- Covers the live terminals on the back of a charging block, under an outdoor robot.
- Datum: centre of the block's back face; x sideways, z up.
- Block: 60 high, with a terminal recess of 60 × 48 and M3 threads at (±31.5, ±25.5).
- Brackets stand on both sides, their inner faces at x = ±36.
- Three leads, 2.2 mm across, come straight out at x = 25, z = −17, 0 and 17. Their ring terminals are crimped on during assembly.
- 48 V; no load but spray and a stray finger.
- It comes off for service.
- 100 a year.

Nothing pushes on this part; it only has to insulate and stay flat. A 2 mm acetal sheet, cut by laser, does that without a tool.

It measures 71 × 60 mm: as high as the block, and 0.5 mm clear of each bracket. That covers the recess with at least 5 mm of overlap all round. Four 3.4 mm holes take the M3 screws.

The lead holes are 2.3 mm, only 0.1 mm larger than the leads, so little spray gets in. The price is that a crimped terminal won't pass: the leads are threaded through first and crimped afterwards, and for service the cover slides back along them.

The model, in build123d:

```python
"""Terminal cover. The centre of the block's back face is at (0, 350, 196) here; +y points into the block, and z is up."""

from build123d import *

BRACKET_END = 350
CHARGER_Z = (166, 226)
STRIP_PITCH = 17
TERMINAL_WAY = 25
TERMINAL_SCREWS = (31.5, 25.5)
TERMINAL_COVER = (71, 60, 2)
CLEAR = {2.5: 2.9, 3: 3.4, 4: 4.5, 5: 5.5, 6: 6.6, 8: 9}
Y = Vector(0, 1, 0)
CUT = Mode.SUBTRACT
BOTH = (-1, 1)


def corners(x, y, middle=(0, 0)):
    return [(middle[0] + i * x, middle[1] + j * y) for i in BOTH for j in BOTH]


def rods(d, points, way, length, mode=Mode.ADD):
    add([Solid.make_cylinder(d / 2, length, Plane(p, z_dir=way)) for p in points], mode=mode)


def holes(d, points, way, depth):
    rods(d, points, way, depth, CUT)


def pad(width, height, radius, plane=Plane.XY, at=(0, 0)):
    with BuildSketch(plane) as sketch:
        with Locations(at):
            RectangleRounded(width, height, radius)
    return sketch.sketch


def across(y):
    """The plane at y, drawn in x and z; it faces -y."""
    return Plane.XZ.offset(-y)


STRIP_ZS = [sum(CHARGER_Z) / 2 + k * STRIP_PITCH for k in (-1, 0, 1)]


def terminal_screws(y):
    return [(x, y, z) for x, z in corners(*TERMINAL_SCREWS, (0, STRIP_ZS[1]))]


width, height, thickness = TERMINAL_COVER
with BuildPart() as cover:
    extrude(pad(width, height, 2, across(BRACKET_END), (0, STRIP_ZS[1])), thickness)
    holes(2.3, [(TERMINAL_WAY, BRACKET_END, z) for z in STRIP_ZS], -Y, thickness)
    holes(CLEAR[3], terminal_screws(BRACKET_END), -Y, thickness)

result = cover.part
```
